This piece closes the rear end of a small test rover's body against abrasive dust. Three a year, on three-axis mills. Datum: the knee line, 173 mm above ground; "up" runs along the face.
- Above the knee it seats on two side frames' edges, 214.5 mm from mid-body, leaning in 3°. Below, it seats on the floor's end, leaning in 23°.
- M3 screws enter the frames at 16, 44, 72, 104, 132 and 160 up, at x = ±(153.4 - 0.082 up). All but the 72 and 104 ones also hold handle feet.
- A 3 mm dowel stands in each frame at 30 up, on the same line.
- Four M3 enter the floor at x = ±16.5 and ±48.5, 54 mm down the lower slope from the knee.
- Between floor and frames, sheet corner covers carry on the slope of the floor's edges, which runs from x = ±101 at 114 mm above ground to ±145 at the knee. The shell's lower corners lie flush with them, and tape closes the seam.
- The deck rests on it 374 mm above ground and needs six M3 threads, at x = ±30, ±80 and ±114, 191 mm from mid-body. A rib hangs 6 mm down from it and ends 183.7 mm from mid-body; the ledge must stay clear of that.
- A camera with a short 9.8 mm lens and two M2 screws, at ±(7.5, 4) mm from it, looks out at 140 up; an 18 mm socket with M3 screws at ±11.5 mm sits at 40 up.

The frames and floor set two facets that meet at a knee, and the deck needs a ledge with threads. Bent sheet would give the facets but not the ledge, so I mill all of it in one piece from 6061 plate. It is about 36 mm deep overall, and each facet is cut on an angle plate.

The wall is 5 mm where the M3 screws, handle feet and the socket bear. Between them, five pockets from inside take it down to 3 mm, leaving 8 mm ribs. The short camera lens also needs that 3 mm wall. Along the top a rail reaches 25 mm in from the face and takes the deck's M3 threads, 6.5 mm deep. On the outside, the rail slopes back at 34°.

The rail needs play to slide in between the frames. Its ends stop at x = ±128.5, and the frames' inner faces stand 0.5 mm off at the deck and 1.6 mm off 14 mm lower, which alone would leave an open slit about 16 mm high at each side for the dust. So I fill both slits over their full height with silicone sealant before the deck goes on. It is a neutral-cure grade, because the acetic kind can corrode metal, and it is wiped flush on top and inside to leave room for the deck and its rib. Whenever the shell comes off, the sealant has to be cut and renewed.

One dowel gets a round 3.02 mm hole and the other a slot 4.5 mm long, so the shell is located without fighting the spacing of the two frames. The socket's screws thread straight into the 5 mm wall.

The part in build123d (millimetres):

```python
"""Rear shell, drawn with its outside toward -y; in the rover it stands turned half round about z.

The origin is on the ground under mid-body, z is up, and the knee line lies at y = -219.5, z = 173.
"""

from functools import cache
from math import cos, radians, sin, tan
from build123d import *

def sind(angle):
    return sin(radians(angle))


def cosd(angle):
    return cos(radians(angle))


def tand(angle):
    return tan(radians(angle))


def facing(y, z, lean):
    """A plane through (0, y, z) that looks toward -y, and upward by lean."""
    return Plane((0, y, z), x_dir=(1, 0, 0), z_dir=(0, -cosd(lean), sind(lean)))


def both(points):
    """The points and their twins across x = 0."""
    return [q for x, y in points for q in ([(x, y), (-x, y)] if x else [(x, y)])]


def closed(half):
    """A symmetric outline from its right half."""
    return [*half, *[(-x, y) for x, y in reversed(half) if x]]


def spots(frame, points, z=0):
    """Places on a plane or location, their z looking out of it."""
    frame = frame.location if isinstance(frame, Plane) else frame
    return [frame * Pos(x, y, z) for x, y in points]


def each(frames, places):
    return [frame * place for frame in frames for place in places]


def lifted(places, z):
    return [place * Pos(0, 0, z) for place in places]


HERE = Location()
DOWN = (Align.CENTER, Align.CENTER, Align.MAX)
PITCH = {2: 0.4, 2.5: 0.45, 3: 0.5, 4: 0.7, 5: 0.8}
CLEAR = {2: 2.4, 2.5: 2.9, 3: 3.4, 4: 4.5, 5: 5.5}
DOWEL = (3, 10)
DOWEL_SLOT = (4.5, 3.04)
DOWEL_FREE = DOWEL[0] + 0.02
WHEEL_R = 81
LEG_LENGTH = 182
LEG_ANGLE = 20
PIVOT_Z = WHEEL_R + LEG_LENGTH * sind(LEG_ANGLE)
BELLY_Z = 114
FLOOR_HALF = 101
DECK_Z = 374
KNEE_Y, KNEE_Z, FACE_LEAN, CHIN_LEAN, SHELL_T = -219.5, 173, 3, -23, 5
FACE, CHIN = facing(KNEE_Y, KNEE_Z, FACE_LEAN), facing(KNEE_Y, KNEE_Z, CHIN_LEAN)
EAVE_Z, EAVE_LEAN = 358, 34
RAIL_HALF = 128.5  # stops short of the side frames; silicone sealant fills the slits
RAIL_START = 178
RAIL_DEPTH = 25
EAVE = facing(KNEE_Y + (EAVE_Z - KNEE_Z) * tand(FACE_LEAN), EAVE_Z, EAVE_LEAN)
SIDE_X = 160
SIDE_LEAN = 4.7
FRAME_T = 12
SHELL_FRONT = -230
SHELL_BACK = -163


def side_x(z, depth=0):
    """Half the body's width at height z, at a depth under the side frame's outer face."""
    return SIDE_X - (z - PIVOT_Z) * tand(SIDE_LEAN) - depth / cosd(SIDE_LEAN)


def edge_spot(up, side=1):
    """A place on the end face, over the side frame's edge."""
    return FACE.location * Pos(side * side_x(KNEE_Z + up * cosd(FACE_LEAN), 4.1), up)


BILGE_TOP = (side_x(KNEE_Z + 0.5, FRAME_T + 0.5), KNEE_Z + 0.5)
NOSE_WALL = 3
CAMERA_BOLTS = [(7.5, 4), (-7.5, -4)]
LENS_D = 10
SILL_LINE = -54
SILL_BOLTS = spots(CHIN, both([(16.5, SILL_LINE), (48.5, SILL_LINE)]))
EDGE_BOLTS = [edge_spot(up, side) for side in (1, -1) for up in (72, 104)]
SHELL_DOWELS = [edge_spot(30, side) for side in (1, -1)]  # under the handles' feet
HANDLES = [edge_spot(88, side) * Rot(0, 0, side * SIDE_LEAN) for side in (1, -1)]
HANDLE_BOLTS = [(0, y) for y in (-72.5, -44, 44, 72.5)]
SOCKET_BOLTS = both([(11.5, 11.5), (11.5, -11.5)])
EDGE_NOTCH = (4.5, 15)
REAR_CAMERA_AT, ARMING_AT = (0, 140), (0, 40)
DECK_BOLTS = both([(135, s * y) for y in (55, 110, 150, 188) for s in (1, -1)] + [(x, s * 191) for x in (80, 114) for s in (1, -1)] + [(30, 191)])


def bore(places, d, depth, above=0):
    with Locations(*lifted(places, above)):
        Cylinder(d / 2, depth + above, align=DOWN, mode=Mode.SUBTRACT)


def tap(places, d, depth):
    """A blind thread, drilled three pitches deeper."""
    bore(places, d, depth, 0.1)
    bore(places, d - PITCH[d], depth + 3 * PITCH[d])


def outline(points, radius=0):
    with BuildSketch(mode=Mode.PRIVATE) as sketch:
        area = sum(a[0] * b[1] - a[1] * b[0] for a, b in zip(points, points[1:] + points[:1]))
        Polygon(*(points if area > 0 else points[::-1]), align=None)
        if radius:
            fillet(sketch.vertices(), radius)
    return sketch.sketch


def near(builder, points):
    """The corners of a sketch that lie at these points."""
    return [v for v in builder.vertices() if any(abs(v.X - x) + abs(v.Y - y) < 0.001 for x, y in points)]


def oblong(x0, y0, x1, y1, radius=0):
    return outline([(x0, y0), (x1, y0), (x1, y1), (x0, y1)], radius)


def centred(at, width, height, radius=0):
    return oblong(at[0] - width / 2, at[1] - height / 2, at[0] + width / 2, at[1] + height / 2, radius)


def prism(sketch, start, end, plane=Plane.XY, mode=Mode.ADD):
    """The sketch, laid on the plane, from one height over it to another."""
    extrude(plane.offset(start) * sketch, end - start, dir=plane.z_dir, mode=mode)


def pocket(sketch, start, end, plane=Plane.XY):
    prism(sketch, start, end, plane, Mode.SUBTRACT)


def slot(length, width):
    with BuildSketch(mode=Mode.PRIVATE) as sketch:
        SlotOverall(length, width)
    return sketch.sketch


def shell_blank():
    """The outline and the three outer facets."""
    flange_top, knee = EAVE_Z - 1, BILGE_TOP[1]
    corners = [BILGE_TOP, (RAIL_HALF, flange_top)]
    with BuildSketch(mode=Mode.PRIVATE) as shape:
        Polygon(*closed([(FLOOR_HALF, BELLY_Z), corners[0], (side_x(knee, 0.2), knee), (side_x(flange_top, 0.2), flange_top), corners[1], (RAIL_HALF, DECK_Z)]), align=None)
        fillet(near(shape, both(corners)), 3.2)
    prism(shape.sketch, -SHELL_BACK, -SHELL_FRONT, Plane.XZ)
    for plane in (FACE, CHIN, EAVE):
        split(bisect_by=plane, keep=Keep.BOTTOM)


def shell_room():
    """The room behind a shell's wall"""
    prism(oblong(-200, -80, 200, 230), -90, -SHELL_T, FACE)
    split(bisect_by=CHIN.offset(-SHELL_T), keep=Keep.BOTTOM)


def shell_holes(deck_bolts):
    bore(EDGE_BOLTS + each(HANDLES, spots(HERE, HANDLE_BOLTS)), CLEAR[3], SHELL_T + 0.1)
    bore(SILL_BOLTS, CLEAR[3], SHELL_T + 0.1)
    bore(SHELL_DOWELS[:1], DOWEL_FREE, SHELL_T + 0.1)
    pocket(slot(*DOWEL_SLOT), -SHELL_T - 0.1, 0, Plane(SHELL_DOWELS[1]))
    for side, handle in zip((1, -1), HANDLES):
        pocket(oblong(-side * EDGE_NOTCH[0], -EDGE_NOTCH[1] / 2, side * 10, EDGE_NOTCH[1] / 2, 2.2), -2, 1, Plane(handle))
    tap(spots(Pos(0, 0, DECK_Z), deck_bolts), 3, 6.5)


def camera_holes(place, wall):
    bore([place], LENS_D, wall + 0.1)
    bore(spots(place, CAMERA_BOLTS), CLEAR[2], wall + 0.1)


@cache
def make_rear_shell():
    with BuildPart() as room:
        shell_room()
        pocket(oblong(-RAIL_HALF, RAIL_START + 8, RAIL_HALF, 220), -RAIL_DEPTH, 0, FACE)
    with BuildPart() as shell:
        shell_blank()
        add(room.part, mode=Mode.SUBTRACT)
        for at, width, height in [((0, REAR_CAMERA_AT[1] - 12), 76, 96), *[(p, 78, 76) for p in both([(85, 138), (85, 54)])]]:
            pocket(centred(at, width, height, 8.5), -SHELL_T - 1, -NOSE_WALL, FACE)
        shell_holes([(-x, -y) for x, y in DECK_BOLTS if y > 0 and abs(x) < RAIL_HALF])
        camera_holes(FACE.location * Pos(REAR_CAMERA_AT), NOSE_WALL)
        bore(spots(FACE, [ARMING_AT]), 19, SHELL_T + 0.1)
        bore(spots(FACE.location * Pos(ARMING_AT), SOCKET_BOLTS), 3, SHELL_T + 0.1)
    return shell.part


result = make_rear_shell()
```
